We need the base under a 115 kg floor-standing battery stack, for garages and carports, often damp, at -10 to 50 °C. Count x from its middle, y back from the stack's front, z up from the plane the stack rests on.

The stack's four bosses stand at x = ±277, y = 48.5 and 133.5, over stacking pins with a 9.6 mm seat and an M6 thread, each held by a 10 mm square nut beneath the base. Each boss brings down up to 500 N.

M10 levelling feet stand at x = ±277, y = 27 and 158. Their nuts, 17 mm across flats, hang beneath; a 12 mm stop ring on each stud must come down onto its nut.

A 117 x 63 mm sponge at (232, 91) needs an unbroken surface under it. Air must rise to cooling ribs at y = 162 to 190. Between the bosses, 14 mm is free above z = 0. We build 20,000 a year.

The base passes four loads to four feet that stand only 21.5 and 24.5 mm away, and it must let air through.

I take 3 mm S235 sheet, because the nuts can be welded to it. At 20,000 a year it is blanked and pierced in a die, and its lips are bent on a brake. Powder coating follows the welding, so the seams are covered too.

Lips turned up 12.5 mm at front and rear stiffen the 590 mm length and stay within the 14 mm that is free. The front lip ends at x = ±252. Further out, its bend would run into the foot holes, which begin at y = 20.75; there the sheet continues flat to y = 14 and gives each nut a full seat.

The foot holes are 12.5 mm, so the 12 mm ring passes through to the nut. Pin holes of 6.4 mm leave about 40 mm² under each pin. Five slots, 70 x 14 mm, lie below the ribs.

CAD program (CadQuery, mm):

```python
"""Base. Its top face is the lowest stacking plane; the first block locks on its pins."""

import cadquery as cq

REAR_Y = 192
RIB_PITCH = 29
POST_X = 277
POST_Y = (48.5, 133.5)
FOOT_X = 277
FOOT_Y = (27, 158)
FOOT_HOLE = 12.5
BASE_T, BASE_X, BASE_FRONT_Y, BASE_LIP_X, BASE_LIP_Y, BASE_LIP_H = 3, 295, 14, 252, 19, 12.5
PIN_HOLE = 6.4
SIDES = (-1, 1)

POSTS = [(s * POST_X, y) for s in SIDES for y in POST_Y]  # stacking pins
FEET = [(s * FOOT_X, y) for s in SIDES for y in FOOT_Y]


def slab(x0, x1, y0, y1, z0, z1):
    return (
        cq.Workplane("XY")
        .box(abs(x1 - x0), abs(y1 - y0), abs(z1 - z0))
        .translate(((x0 + x1) / 2, (y0 + y1) / 2, (z0 + z1) / 2))
    )


# sheet with a lip at the front and rear, bent to an inner radius of BASE_T
y0, y1 = BASE_LIP_Y, REAR_Y + BASE_T
part = (
    cq.Workplane("YZ", origin=(-BASE_X, 0, 0))
    .polyline([
        (y0, -BASE_T), (y1, -BASE_T), (y1, BASE_LIP_H), (y1 - BASE_T, BASE_LIP_H),
        (y1 - BASE_T, 0), (y0 + BASE_T, 0), (y0 + BASE_T, BASE_LIP_H), (y0, BASE_LIP_H),
    ])
    .close()
    .extrude(2 * BASE_X)
)
part = part.edges("|X").edges("<<Z[1]").fillet(BASE_T)
part = part.edges("|X").edges("<Z").fillet(2 * BASE_T)
part = part.edges("|Y").edges(">Z").edges(">Y").fillet(4)

for s in SIDES:  # the front lip stops short of the feet, at a relief
    part = part.cut(slab(s * BASE_LIP_X, s * BASE_X, BASE_LIP_Y, BASE_LIP_Y + 3 * BASE_T, -BASE_T, BASE_LIP_H))
    part = part.union(slab(s * (BASE_LIP_X + 4), s * BASE_X, BASE_FRONT_Y, BASE_LIP_Y + 3 * BASE_T, -BASE_T, 0))
part = part.edges("|Z").edges("<Y").fillet(4)

part = (
    part.copyWorkplane(cq.Workplane("XY"))
    .pushPoints(FEET)
    .hole(FOOT_HOLE, BASE_T)
    .pushPoints(POSTS)
    .hole(PIN_HOLE, BASE_T)
)

# air rises through these slots to the cooling ribs
slots = (
    cq.Workplane("XY", origin=(0, REAR_Y - 19, 0))
    .rarray(3 * RIB_PITCH, 1, 5, 1)
    .slot2D(70, 14)
    .extrude(-BASE_T)
)

result = part.cut(slots)
```
